The side brush's gearbox stands on this part, which also guides the brush's shaft out toward the floor. Hair, dust and mop water collect right there.

Datum: the brush's axis and the motor's mounting face; x to the robot's left, y forward, heights toward the floor, in mm.
- The gear case ends at 10. Its rooms have radii of 18.1, 17.6 and 12, centred at (0, 0), (11.2, 16) and (30, 10.9), with 1.4 walls and screw bosses at (-21.8, -4.6) and (45.1, 3.9).
- The shaft is 9.2 across and tapers slightly to 9.0 at 17.4. A felt washer, 16 across and 1 thick, lies on its gear's face at 9.1. The gear has 0.15 of end play away from the floor, and the floor's push on the brush takes it up.
- A 2 mm pin at (11.2, 16) ends at 11.3.
- Chassis bosses at (19.5, -12) and (47, 15) meet the lid at 11.6.
- The bottom cover has a 14 mm hole round the shaft, from 15.2 to 17.2.

The brush stalls at 0.15 N·m. 50,000 a year.

Case and chassis leave 10 to 11.6 mm, so the lid is a flat plate 1.6 mm thick in glass-filled nylon, which is stiff enough to carry the gearbox and can serve as a plain bearing.

A nose 13 mm across runs from the plate to 17.4 mm, through the cover's 14 mm hole. It guides the shaft over 7 mm and puts the opening just beyond the end of that hole, so dirt that gathers in the hole has no straight way into the bore. The bore starts at 9.4 mm and tapers with the shaft, 0.1 mm clear all round. The lid must squeeze the 1 mm felt, to keep grease in and grit out. A plain plate would not: it leaves 0.9 mm, but the gear rises by its 0.15 mm of play, which makes that 1.05 mm, and the felt would lie loose. So the plate's inside has a ring round the bore, 16 mm across and 0.2 mm high; the felt then has 0.85 mm at most.

Two arms reach the chassis' bosses. These are 38.5 mm apart, so a stall loads each with 0.15 / 0.0385 = 4 N.

The gear pin's hole goes almost through the plate; a button 0.7 mm high on the outside backs the thin floor that is left.

All features draw along the shaft, so a simple two-part injection mould makes it.

The part in CadQuery (millimetres):

```python
"""Side gear lid."""

import math
import cadquery as cq

DRAFT = 0.6
THIN = 1.6
CLEAR = 2.9
PINION = (12, 0.5, 0.3)
SIDE_WHEEL, SIDE_PINION, SIDE_OUTPUT = (66, 0.5, -0.3), (10, 0.5, 0.3), (68, 0.5, -0.3)
GEAR_PIN = 2
CASE_WALL = 1.4
GEAR_ROOM = 0.7
BRUSH_AT = (-94, 83.5)
SIDE_BOX_Z, SIDE_BOX_W = 62.3, 10
SIDE_BOX_SCREWS = [(-74.5, 71.5), (-47, 98.5)]


def polar(r, angle, about=(0, 0)):
    return (about[0] + r * math.cos(math.radians(angle)), about[1] + r * math.sin(math.radians(angle)))


def pitch_r(gear):
    return gear[0] * gear[1] / 2


def tip_r(gear):
    return pitch_r(gear) + gear[1] * (1 + gear[2])


def train(*stages):
    centres = [(0, 0)]
    for wheel, pinion, way in stages:
        centres.append(polar(pitch_r(wheel) + pitch_r(pinion), way, centres[-1]))
    return centres


SIDE_STAGES = [(SIDE_OUTPUT, SIDE_PINION, 55), (SIDE_WHEEL, PINION, -15)]  # 37:1
SIDE_TRAIN = train(*SIDE_STAGES)
SIDE_EARS = [polar(22.3, 192), polar(16.6, -25, SIDE_TRAIN[2])]
EAR_D = 5.6
BRUSH_JOURNAL = 9.2
NOSE_Z = 79.7 - SIDE_BOX_Z


def lobes(stages):
    """Centre and inside radius of the room for each wheel and for the motor's screws."""
    return list(zip(train(*stages), [*(tip_r(wheel) + GEAR_ROOM for wheel, _, _ in stages), 12]))


BOX_PIN = (-0.7, 12)

z0, z1 = SIDE_BOX_W, SIDE_BOX_W + THIN
mounts = [(x - BRUSH_AT[0], y - BRUSH_AT[1]) for x, y in SIDE_BOX_SCREWS]


def slot(a, b, w):
    """Round-ended, from centre a to centre b."""
    way = math.degrees(math.atan2(b[1] - a[1], b[0] - a[0]))
    middle = ((a[0] + b[0]) / 2, (a[1] + b[1]) / 2, z0)
    return cq.Workplane("XY", origin=middle).slot2D(math.dist(a, b) + w, w, way).extrude(THIN)


# The plate: a lobe for each wheel and for the motor, with ears and mounts
piece = cq.Workplane("XY")
for (x, y), r in lobes(SIDE_STAGES):
    piece = piece.union(cq.Workplane("XY", origin=(x, y, z0)).circle(r + CASE_WALL).extrude(THIN))
for at, centre, wide in [
    (SIDE_EARS[0], SIDE_TRAIN[0], EAR_D),
    (SIDE_EARS[1], SIDE_TRAIN[2], EAR_D),
    (mounts[0], SIDE_TRAIN[0], 7),
    (mounts[1], SIDE_TRAIN[2], 7),
]:
    piece = piece.union(slot(at, centre, wide))

# The nose and its bore
piece = piece.union(cq.Workplane("XY", origin=(0, 0, z1)).circle(13 / 2).extrude(NOSE_Z - z1, taper=DRAFT))
felt_z = z0 - 0.2  # a ring squeezes the felt washer, even when the gear has risen by its play
piece = piece.union(cq.Workplane("XY", origin=(0, 0, felt_z)).circle(16 / 2).extrude(z0 - felt_z))
bore_r = (BRUSH_JOURNAL + 0.2) / 2
piece = piece.cut(cq.Workplane("XY", origin=(0, 0, felt_z)).circle(bore_r).extrude(NOSE_Z - felt_z, taper=DRAFT))

# Chamfers the mouth of the bore
lead_in = (
    cq.Workplane("XZ")
    .polyline([(0, felt_z), (bore_r + 0.4, felt_z), (bore_r - 0.1, felt_z + 0.5), (0, felt_z + 0.5)])
    .close()
    .revolve(360, (0, 0), (0, 1))
)
piece = piece.cut(lead_in)

# The gear pin's boss and blind hole
pin_x, pin_y = SIDE_TRAIN[1]
piece = piece.union(cq.Workplane("XY", origin=(pin_x, pin_y, z1)).circle(4.6 / 2).extrude(0.7))
pin_plane = cq.Workplane("XY", origin=(pin_x, pin_y, z0))
piece = piece.cut(pin_plane.circle((GEAR_PIN + 0.05) / 2).extrude(sum(BOX_PIN) + 0.05 - z0))

# Screw holes
piece = piece.cut(
    cq.Workplane("XY", origin=(0, 0, z0)).pushPoints(SIDE_EARS + mounts).circle(CLEAR / 2).extrude(THIN)
)

# Leaves a thrust ring round the gear pin, so that the mark of the gear's gate runs free
gate_relief = cq.Workplane("XY", origin=(pin_x, pin_y, z0)).circle(6.6 / 2).circle(3 / 2).extrude(0.5)
result = piece.cut(gate_relief)
```
